Four keys on a robotic mower's control panel are pressed with wet or gloved fingers, and each must work a small push switch on the board below. The switches stand in a row, 20 mm apart. Heights are from the board's top: the panel's underside is at 6.4 mm, and the film on its face ends at 8.9 mm. The panel has a rounded opening of 13.4 × 14.4 mm over each switch, the longer side along the row, with corners of about 4 mm. To one side, a display lens begins 16 mm from the row's centre line. Rain lies on the panel and frost gets to it; we need 20,000 sets of four keys a year.

Four loose caps would need guides and would let water past, so I join them in one silicone mat. Silicone stays soft in frost and is pressed in a simple shut mould.

The mat is 24 × 84 mm and 1.1 mm thick, thin enough to give under each key. Its top lies at 6.5 mm, 0.1 mm above the panel's underside, so it is nipped against the panel where something pushes it there: five ribs, between the keys and at both ends, reach down to the board. They also keep one key from pulling its neighbour down, and they leave 5.4 mm under the mat for the switches.

The ribs alone don't keep the rain out. They are 12 mm long and press the mat only between the keys and at the ends; along both long sides its border would hang free, and water could run over it to the board. So the mat's outer 2 mm is glued to the panel's underside all round with silicone adhesive. This is done before the board goes in, and the border is held down until the adhesive has set, as no rib presses the long sides. There the glue leaves 3.3 mm free beside each opening to give under the key, where a mat 20 mm wide would leave only 1.3 mm, and the mat ends 4 mm from the display lens.

The caps are 13 × 14 mm at the foot and taper by 2°, so they start with 0.2 mm of gap all round and don't stick in the opening. They end at 9.6 mm, 0.7 mm above the film, which a finger can find without looking.

CAD program (FreeCAD, mm):

```python
"""Keypad. The board's top is at z = 236.6, and the row of keys runs along y at x = 262."""

import math
import FreeCAD as App
import Part
from FreeCAD import Vector


def tan(degrees):
    return math.tan(math.radians(degrees))


PCB = 1.6
KEY_Z = 245
KEYS = [(262, y) for y in (-30, -10, 10, 30)]
KEY_TOP = KEY_Z + 1.2
DISPLAY_Z = 235


def outline(x0, x1, y0, y1, r=0, z=0):
    """A closed rectangular wire at height z, with corners of radius r."""
    if not r:
        corners = [Vector(x0, y0, z), Vector(x1, y0, z), Vector(x1, y1, z), Vector(x0, y1, z)]
        return Part.makePolygon(corners + corners[:1])
    m = r * (1 - math.sqrt(0.5))
    bends = [
        (Vector(x0, y0 + r, z), Vector(x0 + m, y0 + m, z), Vector(x0 + r, y0, z)),
        (Vector(x1 - r, y0, z), Vector(x1 - m, y0 + m, z), Vector(x1, y0 + r, z)),
        (Vector(x1, y1 - r, z), Vector(x1 - m, y1 - m, z), Vector(x1 - r, y1, z)),
        (Vector(x0 + r, y1, z), Vector(x0 + m, y1 - m, z), Vector(x0, y1 - r, z)),
    ]
    edges = []
    for bend, following in zip(bends, bends[1:] + bends[:1]):
        edges.append(Part.Arc(*bend).toShape())
        edges.append(Part.LineSegment(bend[-1], following[0]).toShape())
    return Part.Wire(edges)


def prism(x0, x1, y0, y1, r, z0, z1, draft):
    """An outline drawn from z0 to z1, narrowing by draft."""
    inset = abs(z1 - z0) * tan(draft)
    root = outline(x0, x1, y0, y1, r, z0)
    tip = outline(x0 + inset, x1 - inset, y0 + inset, y1 - inset, r - inset if r else 0, z1)
    return Part.makeLoft([root, tip], True, True)


KEYPAD_Z = KEY_Z - 3


def make_keypad():
    """A mat over the four switches; its ribs stand on the board and press it against the panel."""
    x = KEYS[0][0]
    # its outer 2 is glued to the panel's underside all round
    mat = Part.Face(outline(x - 12, x + 12, -42, 42, 4, KEYPAD_Z)).extrude(Vector(0, 0, 1.1))
    caps = [prism(kx - 6.5, kx + 6.5, ky - 7, ky + 7, 4, KEYPAD_Z + 1, KEY_TOP, 2) for kx, ky in KEYS]
    ribs = [prism(x - 6, x + 6, y - 1, y + 1, 0, KEYPAD_Z + 0.5, DISPLAY_Z + PCB, 2) for y in range(-40, 41, 20)]
    return mat.multiFuse(caps + ribs).removeSplitter()


result = make_keypad()
Part.show(result)
```
